- Job: one of two equal plates that hold the jaws of a hand-operated bolt cutter together, one on each face of the jaws.
- It ties two jaw bolts 28 mm apart. Their plain shanks are 8.4 mm in diameter. In one of the two plates, a knurl with crests 8.85 mm across must bite into the hole.
- A washer of 16 mm diameter must seat fully round each bolt.
- Load: cutting pushes the bolts apart with 23.4 kN, shared by the two plates.
- Room: no more than 10 mm ahead of the line between the bolts, so that the work can reach the edges.
- Used outdoors; wiped and oiled.
- 100,000 a year.

This is a tension link, so it can fail beside the holes or beyond them, and the ends are the weaker place. Each plate carries 11.7 kN. A width of 18 mm less an 8.5 mm hole, at 4.76 mm thick, leaves 45 mm², and the stress is 259 MPa. Hardened and tempered C45 takes that with room to spare.

The width puts the front edge 9 mm ahead of the bolts, inside the 10 mm allowed, and gives the 16 mm washers a full seat. The arched ends leave 4 mm of metal beyond each hole, and the bolts push outward against it. Counted as two shear planes 4 mm long, that is 38 mm² and 307 MPa in shear, which needs a yield of about 530 MPa. C45 as commonly hardened and tempered gives only 490 MPa, so the plates must be tempered to a yield of at least 650 MPa, yet stay softer than the knurl, or it will not bite.

At this volume the plate is pierced and blanked from strip. The holes are pierced small, drilled out to remove the torn break-out, and reamed to 8.5 mm: 0.1 mm of play on the plain shank, and a bite for the knurl. The outline is the same from either face, so one part serves both sides. It is blackened and kept oiled.

CAD program (OpenSCAD, mm):

```openscad
// Strap.

$fn = 96;

SPREAD = 28;  // between the jaw bolts
STRAP_T = 4.76;
STRAP_W = 18;
STRAP_END = [[STRAP_W / 2, 20.2, 1], [0, 23.8, 20], [-STRAP_W / 2, 20.2, 1]];  // corners [x, y, radius]
STRAP_CORNERS = concat(STRAP_END, [for (c = STRAP_END) [-c[0], -c[1], c[2]]]);
JAW_HOLE = 8.5;

ARC_STEPS = 24;  // facets per rounded corner
eps = 0.01;

function heading(a, b) = atan2(b[1] - a[1], b[0] - a[0]);

// arc that rounds corner c of a convex, counterclockwise outline
function corner_arc(prev, c, next) =
    let (
        start = heading(prev, c) - 90,
        turn = (heading(c, next) - heading(prev, c) + 360) % 360,
        mid = start + turn / 2,
        r = c[2],
        centre = [c[0], c[1]] - r / cos(turn / 2) * [cos(mid), sin(mid)]
    )
    [for (i = [0 : ARC_STEPS])
        let (a = start + turn * i / ARC_STEPS)
        centre + r * [cos(a), sin(a)]];

module rounded_polygon(corners) {
    n = len(corners);
    polygon([
        for (i = [0 : n - 1])
            each corner_arc(corners[(i + n - 1) % n], corners[i], corners[(i + 1) % n])
    ]);
}

module strap() {
    difference() {
        linear_extrude(STRAP_T)
            rounded_polygon(STRAP_CORNERS);
        for (y = [-SPREAD / 2, SPREAD / 2])
            translate([0, y, -eps])
                cylinder(d = JAW_HOLE, h = STRAP_T + 2 * eps);
    }
}

strap();
```
